Holds a tilting solar panel out ahead of a toy car.

Datum: the forward of two M2 screws that fix this part to a steel upright; x forward, y to the left, z up. The upright's face is the plane y 0, and this part lies on its −y side.

- Second screw: x −5, z 0. Screws are M2 × 6 through 0.6 mm sheet.
- Panel pivot: axis along y at x 34.1, z 14.1. The panel's steel ear, 0.6 mm thick with a 5 mm hole, turns against the plane y 0.
- A wave washer, 5 × 10 mm, must be held at 0.4 mm height however hard the pivot's M2 × 8 screw is tightened. It pushes with 30 N. A flat washer, 10 mm across and 0.5 mm thick, lies between it and the screw's head.
- Pupils have one key and no spanner. Nuts are 4 mm across flats. Spare holes follow a 5 mm pitch.
- Below the screws, 5.4 mm is free.
- Load: 2 N on the panel, up to 35 mm to either side of the pivot or ahead of it.
- Dry use. 50,000 a year.

A wave washer that ignores the screw's torque needs a hard stop. A journal of 4.8 mm stands 1.0 mm out of the pivot's face: 0.6 mm for the ear and 0.4 mm for the washer. The screw clamps the flat washer against its end. A 10 mm eye behind the ear gives the friction face.

Moulding forms journal, eye and nut pockets in one PP piece. The bar is 5 mm thick and 5.8 mm wide, with holes at 5 mm pitch. It runs level through the fixing screws, then rises at 45° for four pitches, which puts the pivot 14.1 mm up without leaving the pitch. Its level part reaches only 2.9 mm below the screws.

The other nine holes have 1.6 mm pockets in both faces; the pivot has one, on the side away from the ear. At the fixing, 2 N × 69 mm bends the bar to about 7 MPa; the twist from a load to one side is to be tested. The mould parts at half thickness.

CAD program (build123d, mm):

```python
"""Panel arm. A bar with one row of holes, cranked at the origin. Its last hole runs through the eye and the journal of the panel's pivot.
Here x points backward, y up and z toward the upright. The brief's datum screw is at x 20, y 0, and its plane y 0 is z 2.5."""

from math import cos, radians, sin, tan
from build123d import *

PITCH = 5
HOLE_D = 2.2  # ISO 273 close clearance for M2
NUT_H = 1.6
DRAFT = 1
EDGE_R = 0.3
BAR_T = 5
BAR_EDGE = 2.9  # from a hole's middle to the bar's side or end
BAR_CORNER = 1.2
POCKET_AF, POCKET_DEPTH = 4.1, NUT_H  # keys an ISO 4032 M2 nut, in both faces
ARM_LEVEL_HOLES = 5  # behind the hole at the crank
ARM_RAISED_HOLES = 4  # ahead of it
ARM_RISE = 45
SHEET_T = 0.6
EYE_D, JOURNAL_D, JOURNAL_CHAMFER = 10, 4.8, 0.2
WAVE_FITTED = 0.4
JOURNAL_L = SHEET_T + WAVE_FITTED
UP = (Align.CENTER, Align.CENTER, Align.MIN)
SLOPE = tan(radians(DRAFT))


def polar(radius, angle):
    return radius * cos(radians(angle)), radius * sin(radians(angle))


def make_bar_cutter(both_faces=True):
    """The room of one screw hole with a nut pocket in each face of a bar, or in its lower face only."""
    with BuildPart() as cutter:
        with BuildSketch(Plane.YX.offset(BAR_T / 2 - POCKET_DEPTH)) as pocket:
            RegularPolygon(POCKET_AF / 2, 6, major_radius=False, rotation=90)
            fillet(pocket.vertices(), EDGE_R)
        extrude(amount=POCKET_DEPTH, taper=-DRAFT)
        if both_faces:
            mirror(about=Plane.XY)
        Cylinder(HOLE_D / 2, BAR_T + 2 * JOURNAL_L)
    return cutter.part


cutter, pivot_cutter = make_bar_cutter(), make_bar_cutter(both_faces=False)
raised = 180 - ARM_RISE
pivot = polar(ARM_RAISED_HOLES * PITCH, raised)
with BuildPart() as arm:
    with BuildSketch() as outline:
        mitre = polar(BAR_EDGE / cos(radians(ARM_RISE / 2)), raised / 2)
        tail = ARM_LEVEL_HOLES * PITCH + BAR_EDGE
        tip = Vector(polar(ARM_RAISED_HOLES * PITCH + BAR_EDGE, raised))
        side = Vector(polar(BAR_EDGE, raised - 90))
        with BuildLine():
            Polyline((tail, -BAR_EDGE), (tail, BAR_EDGE), mitre, tip + side, tip - side, -Vector(mitre), close=True)
        make_face()
        fillet(outline.vertices(), BAR_CORNER)
    extrude(amount=BAR_T / 2, taper=DRAFT)
    fillet(arm.edges().group_by(Axis.Z)[-1], EDGE_R)
    mirror(about=Plane.XY)
    with Locations(pivot):
        Cone(EYE_D / 2 + BAR_T / 2 * SLOPE, EYE_D / 2, BAR_T / 2, align=UP)
        Cylinder(JOURNAL_D / 2, BAR_T / 2 + JOURNAL_L, align=UP)
    chamfer(arm.edges().group_by(Axis.Z)[-1], JOURNAL_CHAMFER)
    with Locations(Location(pivot, raised)):
        add(pivot_cutter, mode=Mode.SUBTRACT)
    with Locations([(k * PITCH, 0) for k in range(ARM_LEVEL_HOLES + 1)]):
        add(cutter, mode=Mode.SUBTRACT)
    with Locations([Location(polar(k * PITCH, raised), raised) for k in range(1, ARM_RAISED_HOLES)]):
        add(cutter, mode=Mode.SUBTRACT)

result = arm.part
```
